A fanless server card needs 50,000 lids a year that clamp its board, duct the air and give fingers a hold. With x from the bracket's outer face, y from the finger edge and z from the board's top, the lid matches a back plate ending at x 169.55 and spanning y 12.7 to 68.5, with a latch notch 3.8 deep at low y from x 143.3 to 158.4; it meets the 0.8 bracket, whose top flange lies at z 14.79 with a 0.8 inside bend, and stays under z 14.47. M2 screws arrive from below at x 10, 65, 138, 164.8 and y 16.9, 64.3, reaching z 4.05, and through the bracket at y 16.9, 64.8 and z 11.5, reaching x 8.05; inside are sinks at x 71 to 132.5 (y 15.6 to 65.6), x 30 to 39 (up to y 65.6) and x 142.5 to 168.5 (y 19.3 to 61.9), needing z 13.5, a power module 1.8 high at x 16 to 32 (y 15.4 to 27.4), and a lamp at x 1 to 6, y 63.4.

One section serves the whole length, so I extrude a 6063 channel, saw it, mill it and anodise it. The walls are 6.2 thick: that leaves 2.4 behind the latch notch and room for M2 threads 5 deep, of which the screws use 4.05, two diameters. The roof is 0.9, which puts the ceiling at 13.5 and the top at 14.4.

The 43.4 channel is too narrow for the larger sinks and the power module, so between the screws I mill the walls to 2.5. The duct is then 50.8 wide there and clears both sinks by 0.4 and the power module by 0.2. A third relief at the front uncovers the lamp but stops at z 9.5, leaving metal round the bracket's screws. A step at z 14 along the front edge clears the inside of the bracket's bend. Flutes 0.35 deep at 2.2 pitch give the fingers their hold.

CAD program (CadQuery, mm):

```python
"""Cover."""

from math import radians, tan
import cadquery as cq

REAR = 169.55
LOW = 12.7
HIGH = 68.5
TOP = 15.59
MID = (LOW + HIGH) / 2
NOTCH_X, NOTCH_DEEP, NOTCH_FLANK = (143.3, 158.4), 3.8, 30  # room for the slot's latch
NOTCH_RUN = NOTCH_DEEP * tan(radians(NOTCH_FLANK))
SCREW_D = 2
SCREW_HOLE = 2.4
FACE_SCREW_Y, FACE_SCREW_Z = (16.9, 64.8), 11.5
BACK_SCREWS = [(x, MID + y) for x in (10, 65, 138, 164.8) for y in (-23.7, 23.7)]
COVER_H = 14.4
ROOF, WALL, COVER_R = 0.9, 6.2, 0.4
CEILING = COVER_H - ROOF
FLUTE_PITCH, FLUTE_R, FLUTE_DEEP, FLUTE_START, FLUTES = 2.2, 1.5, 0.35, 1.3, 76
FLUTE_X = [REAR - FLUTE_START - i * FLUTE_PITCH for i in range(FLUTES)]
REBATE_X, REBATE_Z = 2, 14  # clears the bend of the bracket's upper flange
RELIEF_WALL, RELIEF_R = 2.5, 3
RELIEFS = [((-7, 7), 9.5), ((12.5, 62), CEILING), ((68.5, 135), CEILING)]  # x and height: the duct widens between the screws
TAP_DRILL, TAP_DEEP, FACE_TAP_DEEP, TAP_ROOM = 1.6, 5, 8.2, 1
SHEET = 0.8


def block(xs, ys, zs):
    """A box between two x, two y and two z."""
    return cq.Workplane(origin=(xs[0], ys[0], zs[0])).box(
        xs[1] - xs[0], ys[1] - ys[0], zs[1] - zs[0], centered=False
    )


def notch():
    left, right = NOTCH_X
    return [(left - NOTCH_RUN, LOW), (left, LOW + NOTCH_DEEP), (right, LOW + NOTCH_DEEP), (right + NOTCH_RUN, LOW)]


channel = (
    block((SHEET, REAR), (LOW + WALL, HIGH - WALL), (-1, CEILING))
    .edges("|X and >Z")
    .fillet(COVER_R)
)
cover = block((SHEET, REAR), (LOW, HIGH), (0, COVER_H)).cut(channel)
cover = cover.cut(cq.Workplane().polyline(notch()).close().extrude(TOP))

# neighbouring flute circles overlap outside the wall, so every other one is cut at a time
stand_off = FLUTE_R - FLUTE_DEEP
for xs in (FLUTE_X[::2], FLUTE_X[1::2]):
    points = [(x, y) for x in xs for y in (LOW - stand_off, HIGH + stand_off)]
    cover = cover.cut(cq.Workplane().pushPoints(points).circle(FLUTE_R).extrude(TOP))

cover = cover.cut(block((0, REBATE_X), (LOW, HIGH), (REBATE_Z, REBATE_Z + TOP)))

for xs, height in RELIEFS:
    relief = block(xs, (LOW + RELIEF_WALL, HIGH - RELIEF_WALL), (0, height))
    cover = cover.cut(relief.edges("|Z").fillet(RELIEF_R))

back_screws = [(y, x) for x, y in BACK_SCREWS]
cover = (
    cover.copyWorkplane(cq.Workplane("YX"))
    .pushPoints(back_screws)
    .hole(TAP_DRILL, TAP_DEEP + TAP_ROOM)
    .pushPoints(back_screws)
    .hole(SCREW_D, TAP_DEEP)
)

face_screws = [(FACE_SCREW_Z, y) for y in FACE_SCREW_Y]
cover = (
    cover.copyWorkplane(cq.Workplane("ZY", origin=(SHEET, 0, 0)))
    .pushPoints(face_screws)
    .hole(TAP_DRILL, FACE_TAP_DEEP + TAP_ROOM)
    .pushPoints(face_screws)
    .cskHole(SCREW_D, SCREW_HOLE, 90, FACE_TAP_DEEP)
)

result = cover
```
